An electrician takes this lid off to wire a transformer and puts it back; in between it keeps spray out and lets warm air escape. Heights are from the walls' lower edge.

It rests on the crests of two end walls, about 280 mm apart at a height of 271 mm. Outside each crest stands a sheet upstand with a 2.7 mm hole for a 3.5 mm tapping screw, on centre at 256 mm. The upstands' outer faces are 316 mm apart. The long walls are 160 mm apart outside and end 6 mm lower than the crests. Each has 1,950 mm² of air slots between 243.5 and 258.5 mm, which must be hidden from slanting spray but not choked. A gap there must not pass a 12.5 mm ball.

The terminals underneath carry 400 V, so the lid must be earthed. A lead from the back wall ends in a 6.3 mm push-on receptacle, which the electrician pulls off to take the lid away.

Someone will lean on it with 150 N, and someone will lift the 25 kg product by it. 1,000 a year.

A tray with its skirt down does all of this: the skirt hides the slots, takes the screws and stiffens the top. I laser cut it from 1.2 mm DC01, bend four sides, weld and dress the corners, and powder coat it. Before coating, a stainless 6.3 x 0.8 mm earth tab is welded inside the top, at X -110, Y -45 in the model, and its blade is masked. The tab is a bought part, which the model leaves out.

Length is 316 mm plus 0.8 mm play and one sheet at each end, so 320 mm. At 182 mm wide it leaves 9.8 mm beside each long wall. That stops the ball, yet over 280 mm it gives about 2,700 mm², more than the slots.

The 29 mm depth brings the skirt's edge to 243.2 mm, just below the slots. The screw holes are 4.5 mm, 16.2 mm below the top.

Leaning with 150 N at mid-span gives 10.5 N·m and about 17 MPa with the skirts. A flat sheet would sag by some 12 mm. A lift puts 125 N on each screw hole, about 30 MPa of bearing.

The model, in FreeCAD:

```python
"""Lid. Lies on its top face."""

import math

import FreeCAD as App
import Part
from FreeCAD import Vector

THIN = 1.2
END_H = 271
LID_L = 320
LID_W = 182
LID_H = 29
LID_RELIEF, SEAM = 2.5, 0.2  # the corners are welded shut and dressed; drawn without the weld metal
LID_SCREW_Z = 256
LID_HOLE = 4.5
LID_HOLE_DROP = END_H + THIN - LID_SCREW_Z


def channel(side, bottom, height, radius):
    """Edges of a U with round corners, in the XZ plane."""
    x, z = side - radius, bottom + radius
    d = radius * math.sqrt(0.5)
    return [
        Part.LineSegment(Vector(-side, 0, height), Vector(-side, 0, z)).toShape(),
        Part.Arc(Vector(-side, 0, z), Vector(-x - d, 0, z - d), Vector(-x, 0, bottom)).toShape(),
        Part.LineSegment(Vector(-x, 0, bottom), Vector(x, 0, bottom)).toShape(),
        Part.Arc(Vector(x, 0, bottom), Vector(x + d, 0, z - d), Vector(side, 0, z)).toShape(),
        Part.LineSegment(Vector(side, 0, z), Vector(side, 0, height)).toShape(),
    ]


def folded(width, height, t, length):
    """A sheet that is bent to a U with these outer sizes, along Y."""
    side = width / 2
    outer = channel(side, 0, height, 2 * t)
    inner = channel(side - t, t, height, t)
    right = Part.LineSegment(Vector(side, 0, height), Vector(side - t, 0, height)).toShape()
    left = Part.LineSegment(Vector(t - side, 0, height), Vector(-side, 0, height)).toShape()
    section = Part.Face(Part.Wire(outer + [right] + inner[::-1] + [left]))
    section.translate(Vector(0, -length / 2, 0))
    return section.extrude(Vector(0, length, 0))


def tray(length, width, height, relief):
    """A sheet with four folded sides."""
    long_sides = folded(width, height, THIN, length - 2 * relief).rotated(Vector(0, 0, 0), Vector(0, 0, 1), 90)
    short_sides = folded(length, height, THIN, width - 2 * relief)
    return long_sides.fuse(short_sides).removeSplitter()


wall_h = LID_H - LID_RELIEF
end_w = LID_W - 2 * (THIN + SEAM)
walls = [
    Part.makeBox(LID_L, THIN, wall_h, Vector(-LID_L / 2, y, LID_RELIEF))
    for y in (-LID_W / 2, LID_W / 2 - THIN)
]
walls += [
    Part.makeBox(THIN, end_w, wall_h, Vector(x, -end_w / 2, LID_RELIEF))
    for x in (-LID_L / 2, LID_L / 2 - THIN)
]
part = tray(LID_L, LID_W, LID_H, LID_RELIEF).multiFuse(walls).removeSplitter()

hole = Part.makeCylinder(LID_HOLE / 2, LID_L, Vector(-LID_L / 2, 0, LID_HOLE_DROP), Vector(1, 0, 0))
result = part.cut(hole)
Part.show(result)
```
